Needed: 2,000 a year of a housing that joins two crossing wrist axes of a robot arm. Heights run along the first axis from its turning seam; angles start at the second axis, which crosses at 52.5 mm.
- The first drive enters at the seam. Its 72 mm flange ends at 51 mm, followed by a 59.96 mm pilot, 5 mm long. The flange has six M3 threads on 66 mm from 30°, and a 3 mm dowel at 160°.
- At the seam turns a 73.92 mm rim, sealed by a 1.78 mm X-ring. Screw heads sweep 72.5 mm across, up to 8 mm.
- The second drive's 73.92 mm flange sits 47.5 mm out: six M3 screws on 67 mm from 30°, a dowel on 56 mm at 22.5°, both from the first axis.
- An 80 mm cap closes the far end at 99 mm: four M2.5 screws on 72 mm from 15°.
- Cables with 13 mm plugs pass from the cap end to the second drive.
- 28 N m about either axis; IP54.

The room behind the second drive's seat is 69 mm wide, but its opening is only 45 mm, so no solid core could be drawn. I gravity cast the housing in A356 round a sand core, then machine the seats and bores.

An 80 mm barrel meets a 79 mm branch in an 8 mm blend. The barrel's wall is 3.5 mm. An 8 mm ring inside carries the first drive, with its six screws driven from the cap end. At 28 N m each takes 28/0.033/6 = 141 N, held by friction at about 0.9 kN of preload. A 20 mm slot in the ring passes the plugs.

The mouth is bored to 74.5 mm, 8.6 mm deep from its face at 0.4 mm, and clears the turning screw heads by 1 mm. The seal's groove squeezes the X-ring to 1.5 mm. It leaves 1.5 mm of wall, and only 0.7 mm behind the small zero notch: the thinnest place, which must be handled with care.

The part in CadQuery (millimetres):

```python
"""Wrist housing."""

import math
import cadquery as cq

SEAM = 0.4                              # gap at a turning seam
PILOT = 0.08
TIGHT = 0.02                            # under size: holes that hold a dowel
LEAD = 0.5                              # lead-in chamfer
DRILL_POINT = 140
PITCH = {2: 0.4, 2.5: 0.45, 3: 0.5, 4: 0.7, 5: 0.8, 6: 1, 12: 1, 20: 1.5}
TAP_DRILL = {size: round(size - pitch, 2) for size, pitch in PITCH.items()}
CLEAR = {2: 2.4, 2.5: 2.9, 3: 3.4, 4: 4.5, 5: 5.5, 6: 6.6}
MARK = (2, 0.8, 2.5)
BLEND = 8                               # between barrel and branch
STOCK = 1.5                             # on the machined faces of a casting
SEAT_DEPTH, SEAT_RING = 2, 15.5         # the recess in a link's face, and the thickness of that face
LINK_ENGAGE = 7
DOWEL_D, DOWEL_L, DOWEL_ANGLE = 3, 8, 22.5
RIM_PLAY = 0.5
SEAM_GLAND = 1.5
SEAM_GROOVE = (1.4, 3.4)
SEAL_BORE_Z = 9                         # the housing's mouth reaches past the heads of the link screws, which turn in it
GEAR_Z = 3
BULKHEAD, SPOT_D, SPOT_DEPTH, CABLE_SLOT, CLOCK_HOLE = 8, 6.5, 1, 20, 3.1       # the ring in a housing that a drive unit is screwed to
CARRIER_SPIGOT = 4
CARRIER_FLANGE = 8
CARRIER_WALL = 5
LUG_LENGTH, CAP_SCREWS = 12, 4

# Heights run from the face of the link that it drives (z = 0) toward its cap; the branch points to +x.
d, length, branch_d, branch, branch_z = 80, 99, 79, 49.5, 52.5
cap_circle, cap_angle, cap_screw = 72, 15, 2.5
# size 14 gear, 50 mm motor
bore, flange_d, link_screws, root_circle = 73, 74, 6, 56
race_w, cup_length = 12, 23.5
lobe_angle, clock_angle = 30, 160
stator_d = 50

link_circle, link_angle = flange_d - 7, 180 / link_screws
land_d = flange_d - PILOT
cup_z = GEAR_Z + race_w
web_z = cup_z + cup_length
carrier_nose = web_z + 0.5
carrier_z = carrier_nose + CARRIER_SPIGOT
bulkhead_z = carrier_z + CARRIER_FLANGE
spot_z = bulkhead_z + BULKHEAD - SPOT_DEPTH
carrier_d = stator_d + 2 * CARRIER_WALL
carrier_circle = carrier_d + 6
lug_d = cap_screw + 5
window = root_circle - 11
branch_face = cq.Plane(origin=(branch, 0, branch_z), xDir=(0, 0, 1), normal=(1, 0, 0))


def turned(profile):
    """A profile of (r, z) revolved about Z."""
    return cq.Workplane("XZ").polyline(profile).close().revolve(360, (0, 0, 0), (0, 1, 0))


def point_length(size):
    return size / 2 / math.tan(math.radians(DRILL_POINT / 2))


def tap_depth(size, engage):
    return round(engage + 1.6 * PITCH[size], 1)


def tap_drill_depth(size, engage):
    return round(tap_depth(size, engage) + 2 * PITCH[size], 1)


def tapped_hole(size, engage):
    """A blind thread for a screw that reaches so far in."""
    core, thread, drilled = TAP_DRILL[size], tap_depth(size, engage), tap_drill_depth(size, engage)
    return turned([(0, 0), (0, -drilled - point_length(core)), (core / 2, -drilled), (core / 2, -thread), (size / 2, -thread), (size / 2, 0)]).val()


def dowel_hole(size, depth):
    """A blind reamed hole, drilled a millimetre deeper."""
    core = round(size - 0.2, 1)
    return turned([(0, 0), (0, -depth - 1 - point_length(core)), (core / 2, -depth - 1), (core / 2, -depth), (size / 2, -depth), (size / 2, 0)]).val()


def zero_mark(face, rim_d, angle=0):
    """A small notch in the rim of a face of diameter rim_d. The two at a turning seam meet in the middle of the joint's range."""
    width, cut_in, depth = MARK
    return (
        cq.Workplane(face)
        .polarArray(rim_d / 2 + width / 2 - cut_in, angle, 360, 1)
        .circle(width / 2)
        .extrude(-depth)
    )


def tee():
    """The outside of a joint housing: a barrel and a branch, blended."""
    barrel = (
        cq.Workplane("XY", origin=(0, 0, SEAM))
        .circle(d / 2)
        .extrude(length - SEAM)
        .rotate((0, 0, 0), (0, 0, 1), 180)
    )
    arm = cq.Workplane(branch_face).circle(branch_d / 2).extrude(-branch)
    return barrel.union(arm).edges("not (%LINE or %CIRCLE)").fillet(BLEND)


def housing_room():
    """The cored inside: the barrel with its bulkhead and stock for its bores, the branch, and the lugs for the cap screws."""
    nose, pilot, under, over = bore / 2 - STOCK, carrier_d / 2 - STOCK, bulkhead_z - STOCK, bulkhead_z + BULKHEAD
    room = (
        cq.Workplane(branch_face)
        .workplane(offset=-SEAT_RING)
        .circle(branch_d / 2 - 5)
        .extrude(SEAT_RING - branch)
        .cut(cq.Workplane("XY", origin=(0, 0, under)).circle(d).extrude(over - under))
        .edges("not <X")
        .fillet(2)
    )
    barrel = (
        cq.Workplane("XZ")
        .moveTo(0, 0)
        .lineTo(nose, 0)
        .lineTo(nose, under - STOCK)
        .tangentArcPoint((nose - STOCK, under), relative=False)
        .lineTo(pilot, under)
        .lineTo(pilot, over)
        .lineTo(bore / 2 - STOCK, over)
        .tangentArcPoint((bore / 2, over + STOCK), relative=False)
        .lineTo(bore / 2, length)
        .lineTo(0, length)
        .close()
        .revolve(360, (0, 0, 0), (0, 1, 0))
    )
    # the slot lets the loom and its plugs through to the branch
    slot = cq.Workplane("XY", origin=(0, 0, under - STOCK)).box(
        branch - SEAT_RING, CABLE_SLOT, BULKHEAD + 3 * STOCK, centered=(False, True, False)
    )
    branch_way = cq.Workplane(branch_face).circle(window / 2).extrude(-SEAT_RING)
    foot = length - LUG_LENGTH
    lug = (
        cq.Workplane("XZ")
        .moveTo(0, foot - 1)
        .lineTo(lug_d / 2 - 3, foot - 1)
        .tangentArcPoint((lug_d / 2, foot + 2), relative=False)
        .lineTo(lug_d / 2, length)
        .lineTo(0, length)
        .close()
        .revolve(360, (0, 0, 0), (0, 1, 0))
        .val()
    )
    lugs = (
        cq.Workplane("XY")
        .polarArray(cap_circle / 2, cap_angle, 360, CAP_SCREWS)
        .eachpoint(lambda at: lug.moved(at), useLocalCoordinates=True)
    )
    return room.union(barrel).union(slot).union(branch_way).cut(lugs)


body = tee().cut(housing_room())

# The drive unit enters by the nose and passes only these machined bores: for its output flange, its carrier's flange, and its pilot. (Diameter, height of the floor).
housing_seats = [(flange_d + RIM_PLAY, SEAL_BORE_Z), (bore, bulkhead_z), (carrier_d, bulkhead_z + BULKHEAD)]
seats, mouth = [(0, SEAM)], SEAM
for seat_d, floor in housing_seats:
    seats += [(seat_d / 2 + LEAD, mouth), (seat_d / 2, mouth + LEAD), (seat_d / 2, floor)]
    mouth = floor
body = body.cut(turned([*seats, (0, mouth)]))

# The seam seal stands still in the housing's nose, so nothing rubs on the casting.
groove_from, groove_to = SEAM_GROOVE
body = body.cut(
    cq.Workplane("XY", origin=(0, 0, groove_from))
    .circle(land_d / 2 + SEAM_GLAND)
    .extrude(groove_to - groove_from)
)

# One screw in each lobe of the carrier's flange.
spots = cq.Workplane("XY", origin=(0, 0, spot_z))
carrier_screws = spots.polarArray(carrier_circle / 2, lobe_angle, 360, link_screws)
body = body.cut(carrier_screws.circle(CLEAR[3] / 2).extrude(-(BULKHEAD - SPOT_DEPTH)))
body = body.cut(carrier_screws.circle(SPOT_D / 2).extrude(SPOT_DEPTH + STOCK))

# Clocks the drive unit in its housing.
body = body.cut(
    cq.Workplane("XY", origin=(0, 0, bulkhead_z))
    .polarArray(carrier_circle / 2, clock_angle, 360, 1)
    .circle(CLOCK_HOLE / 2)
    .extrude(BULKHEAD + STOCK)
)

cap_hole = tapped_hole(cap_screw, 2 * cap_screw)
body = body.cut(
    cq.Workplane("XY", origin=(0, 0, length))
    .polarArray(cap_circle / 2, cap_angle, 360, CAP_SCREWS)
    .eachpoint(lambda at: cap_hole.moved(at), useLocalCoordinates=True)
)

link_seat = turned([(0, 0), (0, -SEAT_DEPTH), (flange_d / 2, -SEAT_DEPTH), (flange_d / 2, -0.3), (flange_d / 2 + 0.3, 0)])
body = body.cut(link_seat.val().moved(branch_face.location))

# Dowel hole and screw ring in the floor of the recess that takes a drive unit.
seat_floor = cq.Workplane(branch_face).workplane(offset=-SEAT_DEPTH)
link_hole = tapped_hole(3, LINK_ENGAGE)
seat_dowel = dowel_hole(DOWEL_D - TIGHT, DOWEL_L / 2)
body = body.cut(
    seat_floor.polarArray(link_circle / 2, link_angle, 360, link_screws)
    .eachpoint(lambda at: link_hole.moved(at), useLocalCoordinates=True)
)
body = body.cut(
    seat_floor.polarArray(root_circle / 2, DOWEL_ANGLE, 360, 1)
    .eachpoint(lambda at: seat_dowel.moved(at), useLocalCoordinates=True)
)

# A link seat's mark looks toward the nose, to meet the next housing's.
nose_face = cq.Plane(origin=(0, 0, SEAM), xDir=(1, 0, 0), normal=(0, 0, -1))
body = body.cut(zero_mark(nose_face, d, 180))
body = body.cut(zero_mark(branch_face, branch_d, 180))

result = body
```
